On the shelf of a rebar bender, the first of two length stops is a steel flag that flips out of the way so that bars can pass to the second, and this post carries the flag and backs it when bars of up to 8 kg are pushed against it by hand. From the shelf's top and the flag's pivot line, the pivot is an M10 bolt 33 mm up; the flag, 59 mm high, turns through 198° against the post's front face, and a steel foot plate, 28 mm wide and centred on the pivot line, starts 5 mm behind that face. Passing bars come as close as 14 mm in front of the pivot line, and the post may reach no further than that; 800 are needed a year, for dusty sites.

Bars must be able to run past this post, yet it has to take their push when the flag is down. I make it a plain upright of 5 mm S235, cut by laser and welded to the foot plate, whose edge is 5 mm behind the flag.

Its width is set by the passing bars: 14 mm to each side of the pivot line, 28 mm in all, the same as the foot. It is 64 mm high, so it backs the 59 mm flag over its whole height.

The pivot hole is 10.3 mm wide and 33 mm up, for the M10 bolt, which is welded in so that it can't turn with the flag. Beside the hole almost 9 mm of metal remain. The corners are rounded to 2 mm for the worker's hands. Post, foot and bolt are powder coated together, with the bolt masked.

The part in build123d (millimetres):

```python
"""Flip stop post. It stands on the shelf's top, z = 0, with its front face on x = 0; the flag's pivot line is at y = SLOT_Y, and bars pass on the side of smaller y."""

from build123d import *

SLOT_Y = 62
STOP_T = 5
STOP_H = 64
FLAG_PIVOT_Z = 33
FLAG_POST = (48, 76)


def outline(points, radius=0):
    """A face with these corners, each rounded by its third number or else by radius."""
    face = Face(Wire.make_polygon([(*p[:2], 0) for p in points]))
    face = face if face.normal_at().Z > 0 else Face(Wire.make_polygon([(*p[:2], 0) for p in reversed(points)]))
    radii = {p[:2]: (*p, radius)[2] for p in points}
    for r in sorted(set(radii.values()) - {0}):
        face = face.fillet_2d(r, [face.vertices().sort_by_distance(p)[0] for p in radii if radii[p] == r])
    return face


def stop_upright(front, back):
    with BuildPart() as part:
        extrude(Plane.YZ * outline([(front, 0), (back, 0), (back, STOP_H), (front, STOP_H)], 2), STOP_T, dir=(1, 0, 0))
    return part.part


with BuildPart() as part:
    add(stop_upright(*FLAG_POST))
    with Locations(Pos(0, SLOT_Y, FLAG_PIVOT_Z) * Rot(0, 90, 0)):
        Hole(10.3 / 2)

result = part.part
```
